The cell is lifted on round steel bars, up to 70 mm thick, pushed crosswise through its two hollow base beams. We need the piece that guides a bar through one beam and keeps it off the thin plate edges.

- The beam is 100 mm wide over its outer faces. Both side walls are 6 mm steel plate.
- Each wall has an 82.6 mm hole, the two in line.
- Nothing may stand out beyond either outer face.
- The cell may weigh 2,600 kg. Two bars give four lifting points, but count on only two of them carrying.
- Coolant and wash water run over the floor and must not get into the beam here.

We use 1,200 a year.

With two points carrying, each takes 2,600 × 9.81 / 2 = 12.8 kN. The piece must lead the bar, spread that load into both walls and close the beam, and a plain length of tube does all three.

I take S235 tube, 82.5 × 3.6 mm, sawn to 100 mm. At its nominal size it enters the 82.6 mm holes with 0.1 mm of play, but such tube is sold to ±1 % on the outside: it may measure 83.3 mm, 0.7 mm too much to go in. I therefore ask the beam's designer to cut the holes in both walls to 83.5 mm, which leaves the thickest tube 0.2 mm of play; the thinnest, 81.7 mm, then has 1.8 mm, which the weld fills. The model below shows the tube at its nominal size, which has 1 mm of play in these holes. The tube ends flush with both faces, where a weld all round seals the beam. Its bead would stand out, so it is ground flush. The 75.3 mm bore leaves a 70 mm bar 5.3 mm of room, enough to push it in when the far beam is slightly out of line.

As a beam across the 88 mm between the walls, the tube sees 12,800 × 88 / 4 = 282 N·m. Its section modulus is about 16,900 mm³, so the stress is 17 MPa. Denting under a bar that bears on one spot is not in that sum.

The ends stay square, as sawn. The tube is painted together with the base.

The part in CadQuery (millimetres):

```python
"""Lifting sleeve."""

import cadquery as cq

BEAM_WIDE = 100
SLEEVE_D = 82.5
SLEEVE_WALL = 3.6

bore = SLEEVE_D - 2 * SLEEVE_WALL
outside = SLEEVE_D
width = BEAM_WIDE

result = cq.Workplane("XY").circle(outside / 2).circle(bore / 2).extrude(width)
```
